In a robot's wrist, a belt pulley on one side drives a reducer on the other. We need the shaft that joins them, 300 a year.

All positions are along its axis from the wrist's centre:
- Reducer input: bore 11.99 mm with a flat 1 mm deep, from −105 to −83 mm. The outer end at −105 is open for a tool.
- Pulley: the same bore and flat, from 101 to 118.5 mm. The belt runs at about 109 mm.
- Between them the shaft passes through another, hollow shaft with a 13 mm bore, which turns at a different speed. A needle bearing for a 12 mm shaft sits in it from 84 to 100 mm. The needles run directly on our part.

Peak torque is 10.35 N m at 3,310 rpm, and the belt pulls sideways with about 570 N. Neither end may have play, and the reducer end must come apart for service.

A plain 12 mm shaft does this job, with its reducer end ground to fit its own reducer. It is sawn from 12.7 mm C45 bar, milled, hardened where the needles run and ground. It is 223 mm long.

Both ends have a flat and are ground for a tight fit, so reducer and pulley can't rattle. The pulley's end is 12.01 mm and is pressed in 0.02 mm tight; the reducer's end is about 11.995 mm, only 0.005 mm tight. Between them the shaft is 11.99 mm, which suits the needles and leaves 0.5 mm all round in the hollow shaft.

At the reducer the shaft stops 0.5 mm short of the bore's end. An M5 rod in its tapped end, with a nut and a washer, draws the two together. A short screw then takes the rod's place, and comes out for service.

The pulley's fit would be too tight here. Its 0.02 mm would press with about 120 MPa on 660 mm², so at a friction of 0.12 the shaft would take 9.5 kN to move. An M5 rod or screw of class 8.8 pulls with about 7 kN. Even a fine bore varies by 0.01 mm from one reducer to the next, so each shaft is ground to its own reducer, 0.005 to 0.008 mm over the measured bore, and a spare reducer comes with its own shaft. The shaft then moves with 2.4 to 3.8 kN, has no play and still grips with at least 14 N m, more than the peak torque.

Pushing the shaft out would still put up to 3.8 kN on the reducer's bearings. We therefore ask the reducer's maker for three M3 holes, 8 mm deep on a 19 mm circle, in the input's outer end. A puller screwed on there holds the input while it pushes on the shaft, so the bearings carry nothing. Three M3 screws of class 8.8 bear over 8 kN.

The belt pulls about 17 mm outside the needle bearing's middle. That bends the shaft with 570 × 17 = 9.7 N m, or 57 MPa. At peak torque it twists 0.7° between its seats. The needles need a hard track, so only that length, 84 to 100.5 mm, is hardened.

CAD program (FreeCAD, mm):

```python
"""Swivel shaft."""

import math
import FreeCAD as App
import Part
from FreeCAD import Vector

GRIP = 0.005  # on the radius of a bearing's seats, and on both the shaft and the bore of a pressed hub
DRAWN_GRIP = 0.0025  # on the radius of the reducer's end, over the bore, so that an M5 thread can draw it in; ground to each reducer
END_GAP = 0.5  # a shaft ends so far short of the hub that its end screw draws on
SCREW_D, SCREW_LENGTH = 5, 16
PITCH = 0.8
TAP_DRILL = 4.2
POINT = 0.5 / math.tan(math.radians(59))  # a drill's point, per mm of diameter
GEAR_CHEEK_Y = 91
BELT_FLOOR = -82
RIM_T = 1.5
WRIST_TEETH_W, FLAT = 16, 1
BELT_STEP = RIM_T + WRIST_TEETH_W  # the pulley's width, a rim and its teeth; also the length of its seat
SHAFT_D = 12
A5_INPUT_LOW = -14
A5_INPUT_SEAT = 22
OUTER_TEETH = BELT_STEP + RIM_T
SWIVEL_HUB, SWIVEL_END = A5_INPUT_LOW - GEAR_CHEEK_Y, OUTER_TEETH + BELT_STEP - BELT_FLOOR
CHAMFER = 0.4


def turned(profile):
    """A piece about z from its half section (radius, height)."""
    points = [Vector(r, 0, z) for r, z in profile]
    face = Part.Face(Part.makePolygon(points + points[:1]))
    return face.revolve(Vector(0, 0, 0), Vector(0, 0, 1), 360)


def shaft_flat(d, low, high):
    """The cut that gives a shaft along z its flat toward +x."""
    return Part.makeBox(2, d, high - low, Vector(d / 2 - FLAT, -d / 2, low))


start = SWIVEL_HUB + END_GAP
input_end = SWIVEL_HUB + A5_INPUT_SEAT
belt_start = SWIVEL_END - BELT_STEP
input_r = SHAFT_D / 2 - GRIP + DRAWN_GRIP
bearing_r = SHAFT_D / 2 - GRIP
belt_r = SHAFT_D / 2 + GRIP

# Its ends have lead-ins.
shaft = turned([
    (0, start),
    (input_r - CHAMFER, start),
    (input_r, start + CHAMFER),
    (input_r, input_end),
    (bearing_r, input_end),
    (bearing_r, belt_start),
    (belt_r, belt_start),
    (belt_r, SWIVEL_END - CHAMFER),
    (belt_r - CHAMFER, SWIVEL_END),
    (0, SWIVEL_END),
])

for low, high in ((start, input_end), (belt_start, SWIVEL_END)):
    shaft = shaft.cut(shaft_flat(SHAFT_D, low, high))

# The tapped hole for the screw whose washer draws the hub on to the shaft
washer_t = 2  # ISO 7094
tapped = SCREW_LENGTH - (washer_t + END_GAP) + 1.5 * PITCH
depth = tapped + 2.5 * PITCH
hole = turned([
    (0, start - 2),
    (SCREW_D / 2, start - 2),
    (SCREW_D / 2, start + tapped),
    (TAP_DRILL / 2, start + tapped),
    (TAP_DRILL / 2, start + depth),
    (0, start + depth + POINT * TAP_DRILL),
])

result = shaft.cut(hole)
Part.show(result)
```
